We need the bucket that stands on a car's petrol tank floor and keeps 0.5 L round the pump. It enters through a 130 mm opening. Datum: bucket axis at the tank floor, y rearward, mm.

- A holder closes it: deck at z 96, 122 rim on z 114, 117.6 wall inside, four catches 5.4 wide at y ±25, top at z 109.8, to radius 60.3.
- The level sender lands in front at z 104. Its legs stand 49 apart with 0.9 hooks at z 77.8; two tongues reach 18 down at x ±20 to ±22, y -46 to -55. It is 54 wide, and its fork swings below a pivot at x 0, z 111.5, sweeping a radius of 12.2 from y -54.5 forward.
- Two 6 rods at (-50, 1.7) and (-32, 38.3) must stop at z 6. Their springs press with 62 N together.
- A floor valve at (16.9, 24), 16.6 disc with 3 stem, lies under a 22 acetal jet pump, its 10.6 stem at (29, 17).

100,000 a year.

Injection-moulded acetal stands petrol and gives sprung catches for nothing. The bucket is 122 mm across at the rim, drafted 0.6 degrees toward the floor, with 2 mm walls that thicken to 3.3 mm behind the sender's rail. That holds 0.9 L below the holder's deck, which leaves room for the pump beside the 0.5 L.

Eight feet lift the floor 2.5 mm so that fuel reaches the valve: six 3.2 mm holes round a 3.5 mm guide hole. A ring round them is bored 21.7 mm, so the jet pump's foot melts into it as a shear weld, and a notched rib keys the stem.

Slots 11 mm deep free four tongues at the rim, each with a window for a catch. At 1.4 mm thick, yielding 0.7 mm at the window's top strains them 3%; 2 mm would give 4.3% and nearly three times the force.

The front is recessed for the sender, with a pocketed rail whose step takes the hooks. Two floor ribs end at z 6 and stop the rods.

CAD program (CadQuery, mm):

```python
"""Bucket."""

from math import radians, sin, tan
import cadquery as cq

DRAFT, WALL, PLAY = 0.6, 2, 0.2
BUCKET_D, BUCKET_H, FOOT_H = 122, 114, 2.5
FEET = [(x, y) for x in (-33, 33) for y in (-42, 42)]
SIDE_FEET = [(-48, 0), (48, 0)]
FLOOR = FOOT_H + WALL
RECESS_W, RECESS_Y = 56, -45.4
RAIL_W, RAIL_Y, RAIL_TOP, RAIL_STEP = 48.6, -57.3, 104, 78
WINDOW_Y, WINDOW_W, WINDOW_Z, WINDOW_H, SLOT_ANGLES = 25, 6, 108, 4, (13, 35)
TONGUE_T, SLOT_END = 1.4, WINDOW_Z - 5
SHEAR = 0.15
WELD_DEPTH = 1.5
FILTER_AT = (29, 5)
GLAND_D = 10.2
JET_FEED_AT = (FILTER_AT[0], FILTER_AT[1] + 12)
JET_TURN = 150
JET_FEED = -14
JET_Z = 7
JET_D = 22
JET_NECK = 7.4
JET_RING_H = 2.2
POPPET_HOLE = 3.5
JET = (
    cq.Location((*JET_FEED_AT, 0))
    * cq.Location((0, 0, 0), (0, 0, 1), JET_TURN)
    * cq.Location((-JET_FEED, 0, 0))
)
ROD_L = 180
ROD_GRIP = 22
TRAVEL = 40
ROD_R, ROD_TURNS = 50, (178, 130)
GUIDE_TOP = 121
FLANGE = (-52, 34, 232)
ROD_SOCKET_END = -28
SPRING_L = FLANGE[2] + ROD_SOCKET_END - GUIDE_TOP
ROD_Z = GUIDE_TOP + SPRING_L + ROD_GRIP - ROD_L
PIVOT_Z = 111.5


def lean(height):
    """How far a drafted face moves in over a height."""
    return abs(height) * tan(radians(DRAFT))


def post(d, root, tip, edge=0):
    """A boss or core pin of diameter d at its root, drafted toward its tip.

    An edge rounds the rim of a tip that points down.
    """
    cone = cq.Solid.makeCone(
        d / 2,
        d / 2 - lean(tip - root),
        abs(tip - root),
        cq.Vector(0, 0, root),
        cq.Vector(0, 0, 1 if tip > root else -1),
    )
    body = cq.Workplane(obj=cone)
    return body.faces("<Z").edges().fillet(edge) if edge else body


def rib(x0, x1, y0, y1, root, tip, edge=0):
    """A drafted block from x0 to x1 and y0 to y1 at its root."""
    base = cq.Workplane("XY", origin=((x0 + x1) / 2, (y0 + y1) / 2, root))
    if edge:
        profile = cq.Sketch().rect(x1 - x0, y1 - y0).vertices().fillet(edge).reset()
        base = base.placeSketch(profile)
    else:
        base = base.rect(x1 - x0, y1 - y0)
    return base.extrude(tip - root, taper=DRAFT)


def recess(end):
    """The flat for the sender, from the height of the rail's step up or down to end."""
    grow = lean(end - RAIL_STEP)
    return rib(-RECESS_W / 2 - grow, RECESS_W / 2 + grow, -80, RECESS_Y + grow, end, RAIL_STEP)


def tub(inset, bottom, edge):
    """The round room with a flat front that lies inset from the bucket's outside."""
    grow = inset + lean(BUCKET_H - RAIL_STEP) + lean(BUCKET_H)
    front = rib(
        -RECESS_W / 2 - grow, RECESS_W / 2 + grow, -80, RECESS_Y + grow, 0, BUCKET_H, edge=inset + 1.5
    )
    return post(BUCKET_D - 2 * inset, BUCKET_H, bottom, edge).cut(front)


half, inner = RAIL_W / 2, RAIL_W / 2 - WALL
bucket = (
    post(BUCKET_D, BUCKET_H, FOOT_H, edge=7)
    .cut(recess(BUCKET_H))
    .cut(recess(0))
    .union(rib(-half, half, RAIL_Y, RECESS_Y + 1.5, RAIL_STEP, RAIL_TOP))
    .union(rib(-half + 1, half - 1, RAIL_Y, RECESS_Y + 2.5, RAIL_STEP, FOOT_H))
    .cut(rib(-inner, inner, RAIL_Y + WALL, RECESS_Y, RAIL_TOP, RAIL_STEP + WALL))
    .cut(rib(-inner + 1.5, inner - 1.5, RAIL_Y + WALL + 0.3, RECESS_Y + 0.2, FOOT_H, RAIL_STEP))
)

drain = cq.Workplane("XY", origin=(0, -50, RAIL_STEP)).circle(4 / 2).extrude(WALL)
notch = (
    cq.Workplane("XZ", origin=(0, -50, 0))
    .polyline([
        (-12.6, PIVOT_Z - 14),
        (12.6, PIVOT_Z - 14),
        (13.4, RAIL_TOP + 1),
        (-13.4, RAIL_TOP + 1),
    ])
    .close()
    .extrude(10)
    .edges("|Y and <Z")
    .fillet(6)
)
bucket = bucket.cut(drain).cut(notch).cut(tub(WALL, FLOOR, edge=5))

# bars along x through the four windows in the bucket's rim
for y in (-WINDOW_Y, WINDOW_Y):
    bucket = bucket.cut(cq.Workplane("XY", origin=(0, y, WINDOW_Z)).box(140, WINDOW_W, WINDOW_H))

slot = rib(55, 65, -1.3, 1.3, BUCKET_H, SLOT_END)
for angle in SLOT_ANGLES:
    for side in (-1, 1):
        for end in (0, 180):
            bucket = bucket.cut(slot.rotate((0, 0, 0), (0, 0, 1), end + side * angle))

# the tongues between the slots are thinned from inside
near, far = ((BUCKET_D / 2 - WALL) * sin(radians(angle)) for angle in SLOT_ANGLES)
bucket = bucket.cut(
    post(BUCKET_D - 2 * TONGUE_T, BUCKET_H, SLOT_END)
    .intersect(rib(-70, 70, -far, far, BUCKET_H, SLOT_END))
    .cut(rib(-70, 70, -near, near, SLOT_END, BUCKET_H))
)

foot = post(9, FLOOR - 0.2, 0, edge=0.5)
hollow = post(6, 0, FOOT_H)
for x, y in (*FEET, *SIDE_FEET, JET_FEED_AT):  # the last stands under the jet's stem
    bucket = bucket.union(foot.translate((x, y, 0))).cut(hollow.translate((x, y, 0)))
bucket = bucket.union(post(5, FOOT_H, 0))  # middle foot

# ribs that end the rods' travel
stop = rib(ROD_R - 4, ROD_R + 4, -1.2, 1.2, FLOOR, ROD_Z - TRAVEL)
for angle in ROD_TURNS:
    bucket = bucket.union(stop.rotate((0, 0, 0), (0, 0, 1), angle))

# the floor valve's seat, a ring that the jet pump is welded into and a cradle that keys its stem
cradle = rib(JET_FEED - 1, JET_FEED + 1.8, -8, 8, FLOOR, FLOOR + JET_Z + 2).cut(
    rib(
        JET_FEED - 2,
        JET_FEED + 2.5,
        -GLAND_D / 2 - 0.35,
        GLAND_D / 2 + 0.35,
        FLOOR + JET_Z + 2,
        FLOOR + JET_Z - JET_NECK / 2 - 0.1,
    )
)
ring = (
    cq.Workplane("XY", origin=(0, 0, FLOOR))
    .circle(JET_D / 2 + 2)
    .circle(JET_D / 2 - SHEAR)
    .extrude(JET_RING_H)
)
weld = (
    cq.Workplane("XY", origin=(0, 0, FLOOR + WELD_DEPTH))
    .circle((JET_D + PLAY) / 2)
    .extrude(JET_RING_H - WELD_DEPTH)
)
seat = cradle.union(ring).cut(weld)
holes = (
    cq.Workplane(cq.Plane(JET))
    .workplane(offset=FOOT_H)
    .circle(POPPET_HOLE / 2)
    .polarArray(5, 0, 360, 6)
    .circle(3.2 / 2)
    .extrude(WALL)
)
bucket = bucket.union(seat.val().moved(JET)).cut(holes)

result = bucket
```
